Design the fixed anchor for a tension spring that presses a roller against a harvester's belt.

The anchor sits on the underside of a 60 mm wide beam. Take the beam's centreline as x = 0, with y along the beam toward the anchor, away from the spring. The spring's line runs at x = 60, parallel to the beam and 5.5 mm below its underside, and its hook ends at y = 0. The hook is 4 mm wire and the coil is 28 mm across. A side cover stands at x = 99. Behind six of the anchors the next roller's arm pivots at x = 0, y = 75. Its tail is level with the anchor, and swings down to y = 25 at x = 51 when that roller is fully pushed out. Behind two others a plate of the frame, also under the beam, starts at y = 36.

The spring pulls 300 N at rest and 615 N with the roller fully pushed out, several times a second when bunches pass. Half the anchors are mirrored, on the opposite beam.

Mud and leaf juice get everywhere. 18 per machine, so 540 a year.

A flat 10 mm plate under the beam puts its middle within 0.5 mm of the spring's line, so the pull hardly twists it. Being flat, the same piece turned over serves the mirrored side. It is laser-cut from S235, welded and painted.

The plate starts at x = -15, so 45 mm of it lies under the beam for the weld, and reaches out to x = 72, well inside the cover. It is deepest at its root.

At the beam's edge, x = 30, the spring bends it with 615 N × 30 mm = 18 N m. The plate is 25.7 mm deep there, which makes 17 MPa, low enough for constant cycling.

The hook needs room to close round the metal. Its 6 mm eye therefore sits at the root of a 13 mm wide tongue, with about 5 mm of steel outside the eye.

The back edge slopes until the plate's outer end, at x = 72, is only 18 mm deep. It then clears the next arm's tail by 3 mm when that roller is fully pushed out. A 22 mm end would leave only 0.2 mm. A welded frame can't hold that, and the arm would strike the anchor.

The model, in build123d:

```python
"""Spring lug. The beam's underside is at z = 10."""

import math
from functools import cache
from build123d import *

SIDES = (-1, 1)  # toward the beam, away from it
PLATE = 10
SWING_TAIL = 60
SPRING_EYE = 6
SPRING_TAB = (13, 8.5)
HIGH = (Align.CENTER, Align.CENTER, Align.MAX)


def outline(*corners, on=Plane.XY):
    """A face through the corners (u, v); a third number is that corner's radius."""
    face = Face(Wire.make_polygon([c[:2] for c in corners]))
    for u, v, radius in (c for c in corners if len(c) > 2):
        face = face.fillet_2d(radius, [min(face.vertices(), key=lambda p: math.dist((p.X, p.Y), (u, v)))])
    return on * (face if face.normal_at().Z > 0 else -face)


def drill(d, depth, *places):
    with Locations(*places):
        Cylinder(d / 2, depth, align=HIGH, mode=Mode.SUBTRACT)


def spring_tab(y, way):
    """The tongue that a spring's hook goes through, on the edge at y."""
    (x0, x1), tip = (SWING_TAIL + s * SPRING_TAB[0] / 2 for s in SIDES), y + way * SPRING_TAB[1]
    return outline((x0, y - way), (x1, y - way), (x1, tip, 5), (x0, tip, 5))


@cache
def make_spring_lug():
    with BuildPart() as lug:
        with BuildSketch():
            add(outline((-15, 0, 3), (SWING_TAIL + 12, 0, 3), (SWING_TAIL + 12, 18, 8), (-15, 34, 3)))  # its back edge slopes clear of the next arm's tail
            add(spring_tab(0, -1))
        extrude(amount=PLATE)
        drill(SPRING_EYE, PLATE, Pos(SWING_TAIL, -0.7, PLATE))
    return lug.part


result = make_spring_lug()
```
